Inside a cabinet fan, a three-way terminal strip needs a place in one corner of the fan's metal frame, and the supply cable needs an anchor.

Take the fan's axis as datum, with lengths along it from the inlet face. The frame's flanges fill 0 to 5 and 33 to 38. Between them runs a duct of radius 59, flaring to 62 within 4 mm of each flange. On the corner's diagonal, at radius 74.1, a thread-forming M5 screw comes through each flange and stands 3 mm into the gap. Nothing may leave the frame's outline, 119 square.

The strip is 22 long, 16 wide to height 7, then 12.2 wide to 12. Two 2.5 mm thread-forming screws, 8 apart on its centre line, reach 5 below it.

The cable, 3 x 2.5 mm², may be pulled with 30 N. 230 V, V-0, up to 50 °C. Make 50,000 a year.

The strip must stand on something insulating that also takes formed threads, so I choose PA6 V0, injection moulded.

A 2 mm plate, 27.8 long, fits the 28 mm between the flanges. It lies at radius 64.5, which keeps the strip's 12 mm inside the frame's corner. Two feet, 18.8 long, follow the duct and stop short of its flares. Two bosses with 2 mm holes take the strip's screws over 5 mm.

At each end a cheek, 2.7 thick and 10 wide, has a 4.2 mm hole on the frame's screw line. The flange screws form their threads in these, so the carrier needs no fasteners of its own. Side pins in the mould form the holes.

Beside the strip a 12 mm wide tongue has a 5.5 x 2 slot for a cable tie. At 30 N and a lever of 8 mm its root sees 240 / 8 = 30 MPa, below the roughly 45 MPa yield of moist PA6.

CAD program (build123d, mm):

```python
"""Terminal carrier. Stands on the duct between the fan's flanges; the two screws of that corner run on into its cheeks.
The origin lies on the corner's diagonal, 64.5 from the fan's axis and 19 from the inlet face; x runs along that axis toward the inlet, z points outward."""

from build123d import *

WALL = 2
DRAFT, FINE_DRAFT = 1, 0.5
FAN_DEPTH = 38
FAN_FLANGE = 5
HOLES = 104.8
DUCT_R = 59
STRIP_R = 64.5
STRIP_Y = -1.5
STRIP_W = 16
POLE_PITCH = 8
CARRIER_L, CHEEK_T, CHEEK_W, CHEEK_HOLE, TIE_END = FAN_DEPTH - 2 * FAN_FLANGE - 0.2, 2.7, 10, 4.2, -19
CORNERS = GridLocations(HOLES, HOLES, 2, 2).locations
STRIP_CORNER = CORNERS[2]
CHEEK_Z = STRIP_CORNER.position.length - STRIP_R
STRIP_HOLES = [Pos(side * POLE_PITCH / 2, STRIP_Y, 0) for side in (-1, 1)]


def level(z):
    return Plane.XY.offset(z)


def oblong(z, width, height, radius=0, at=(0, 0)):
    with BuildSketch(level(z)) as s:
        with Locations(at):
            RectangleRounded(width, height, radius) if radius else Rectangle(width, height)
    return s.sketch


def disc(z, radius, bore_radius=0):
    with BuildSketch(level(z)) as s:
        Circle(radius)
        if bore_radius:
            Circle(bore_radius, mode=Mode.SUBTRACT)
    return s.sketch


gap, seat_l = STRIP_R - DUCT_R, CARRIER_L - 9
with BuildPart() as cheek:
    extrude(oblong(0, CHEEK_T, CHEEK_W, at=((CARRIER_L - CHEEK_T) / 2, 0)), CHEEK_Z + CHEEK_W / 2, taper=FINE_DRAFT)
    fillet(cheek.edges().group_by(Axis.Z)[-1].filter_by(Axis.X), 4)
with BuildPart() as carrier:
    extrude(oblong(0, CARRIER_L, STRIP_W, 1, at=(0, STRIP_Y)), -WALL, taper=DRAFT)
    # Eye for a cable tie round the supply cable
    extrude(oblong(0, 12, 12, 2, at=(0, TIE_END + 6)), -WALL, taper=DRAFT)
    extrude(oblong(0, 5.5, 2, 0.5, at=(0, TIE_END + 4)), -WALL, mode=Mode.SUBTRACT)
    for side in (-1, 1):  # feet
        extrude(oblong(-WALL, seat_l, 1.4, at=(0, STRIP_Y + side * (STRIP_W / 2 - 1))), -gap, taper=DRAFT)
    with Locations((0, 0, -STRIP_R)):
        Cylinder(DUCT_R, CARRIER_L, rotation=(0, 90, 0), mode=Mode.SUBTRACT)
    for hole in STRIP_HOLES:
        extrude(hole * disc(-WALL, 2.75), WALL + 0.3 - gap, taper=DRAFT)
    with Locations(STRIP_HOLES):
        Hole(2 / 2)
    add([cheek.part, cheek.part.mirror(Plane.YZ)])
    with Locations(Location((0, 0, CHEEK_Z), (0, 90, 0))):
        Hole(CHEEK_HOLE / 2)

result = carrier.part
```
